Six thin rods steer the spray platform of a weeding robot, in parallel pairs. This piece ends a rod and forms a joint on a fixed steel ball of 9.96 mm, whose 5 mm neck comes from the partner rod's side. The joint swings 45° each way, runs dry in dust without play, and must come off by hand or in a collision. The rod is a tube, 10 mm outside and 8 mm inside, that begins 41 mm from the ball's centre. A spring hooks into an M3 eye, 6 mm long, 32 mm from that centre, and pulls toward the partner with 11 N. With twelve on every robot, 144 are made in a year.

The spring keeps the joint seated, so the socket can stay open toward the partner rod, and the ball's neck has room to swing. The flat face lies 1 mm past the ball's centre. Its mouth is therefore 9.80 mm wide, and the ball snaps in over a lip of 0.16 mm.

PA6 runs dry on steel and is elastic enough for that lip. At 144 a year, turning from rod and milling the flat and socket needs no mould.

The body is 14 mm thick, with its axis 2 mm behind the ball's centre. That leaves 4 mm of nylon behind the ball, where the spring presses; on centre it would be 2 mm. The flat stops 20 mm up, so the spring's eye has full material, tapped 8 mm deep. A 7.9 mm spigot, 20 mm long, is bonded into the tube, and the collar tapers to the tube's 10 mm.

The model, in build123d:

```python
"""Rod cup. The ball's centre is the origin, and the lip snaps over it; the cross spring's eye is screwed in on the open side."""

import math
from itertools import groupby
from build123d import *

X = Vector(1, 0, 0)
Z = Vector(0, 0, 1)
UP = (Align.CENTER, Align.CENTER, Align.MIN)
PITCH = {3: 0.5, 4: 0.7, 5: 0.8, 6: 1, 8: 1.25, 10: 1.5}  # ISO 261, coarse
CORE = {3: 2.5, 4: 3.3, 5: 4.2, 6: 5, 8: 6.8, 10: 8.5}  # tap drills
LEAD = 0.5  # lead-in chamfer
BOND = 0.1
BALL_D = 10
ROD_D, ROD_BORE = 10, 8
CUP_D, CUP_AXIS, CUP_FACE, CUP_NOSE, CUP_FLAT = 14, 2, -1, 8, 20
SPRING_AT, CUP_COLLAR, CUP_SPIGOT = 32, 41, 20
EYE_THREAD = 6


def facing(at, z, x=None):
    return Location(Plane(origin=Vector(at), x_dir=x, z_dir=Vector(z)))


def outline(corners):
    """A face from its corners (x, y), or (x, y, radius) where one is rounded."""
    points, turns, edges = [Vector(c[0], c[1]) for c in corners], [], []
    for k, corner in enumerate(corners):
        p, r = points[k], corner[2] if len(corner) > 2 else 0
        a, b = (points[k - 1] - p).normalized(), (points[(k + 1) % len(points)] - p).normalized()
        half = math.radians(a.get_angle(b)) / 2
        turns.append((p + a * r / math.tan(half), p + (a + b).normalized() * (r / math.sin(half) - r), p + b * r / math.tan(half)) if r else (p, None, p))
    for (start, middle, end), after in zip(turns, turns[1:] + turns[:1]):
        if middle is not None:
            edges.append(Edge.make_three_point_arc(start, middle, end))
        if (after[0] - end).length > 1e-6:
            edges.append(Edge.make_line(end, after[0]))
    return Face(Wire(edges))


def half_section(outside, inside=None):
    """The section of a turned piece from its (diameter, z) steps, both listed toward +z."""
    inside = inside or [(0, outside[0][1]), (0, outside[-1][1])]
    return outline([(d / 2, z) for d, z in outside + inside[::-1]])


def land(d, z0, z1, start=LEAD, end=LEAD):
    """A diameter from z0 to z1 with its chamfers; they are negative in a bore."""
    return [(d - 2 * start, z0)] * bool(start) + [(d, z0 + abs(start)), (d, z1 - abs(end))] + [(d - 2 * end, z1)] * bool(end)


def hole(at, along, d, depth, **more):
    return {"at": tuple(at), "along": tuple(along), "d": d, "depth": depth, **more}


def tapped(at, along, m, depth, pitch=None):
    """A thread of that depth; the drill goes three pitches further."""
    core = m - pitch if pitch else CORE[m]
    return hole(at, along, core, depth + 3 * (pitch or PITCH[m]), tap=m, tap_depth=depth, **({"pitch": pitch} if pitch else {}))


def drill(holes):
    """Sinks the holes into the part that is being built."""
    for _, alike in groupby(holes, lambda h: {**h, "at": 0, "along": 0}):
        h, *more = alike
        d, places = h.get("ream", h["d"]), [facing(each["at"], each["along"]) for each in (h, *more)]
        with Locations(*places):
            Cylinder(d / 2, h["depth"], align=UP, mode=Mode.SUBTRACT)
            if "tap" in h:
                Cylinder(h["tap"] / 2, h["tap_depth"], align=UP, mode=Mode.SUBTRACT)
            if "countersink" in h:
                Cone(h["countersink"] / 2, 0, h["countersink"] / 2, align=UP, mode=Mode.SUBTRACT)
            if not h.get("flat"):
                with Locations((0, 0, h["depth"])):
                    Cone(d / 2, 0, 0.3 * d, align=UP, mode=Mode.SUBTRACT)


CUP_OUTSIDE = land(CUP_D, -CUP_NOSE, CUP_COLLAR, 1.5, (CUP_D - ROD_D) / 2) + land(ROD_BORE - BOND, CUP_COLLAR, CUP_COLLAR + CUP_SPIGOT, 0, LEAD)
CUP_INBOARD = CUP_AXIS - CUP_D / 2
CUP_HOLES = [tapped((CUP_INBOARD, 0, SPRING_AT), X, 3, EYE_THREAD + 2)]

with BuildPart() as cup:
    with BuildSketch(Plane.XZ):
        with Locations((CUP_AXIS, 0)):
            add(half_section(CUP_OUTSIDE))
    revolve(axis=Axis((CUP_AXIS, 0, 0), Z))
    with Locations((CUP_FACE, 0, CUP_FLAT)):
        Box(CUP_D, 2 * CUP_D, 2 * CUP_FLAT, align=(Align.MAX, Align.CENTER, Align.MAX), mode=Mode.SUBTRACT)
    Sphere(BALL_D / 2, rotation=(0, 0, 180), mode=Mode.SUBTRACT)
    drill(CUP_HOLES)

result = cup.part
```
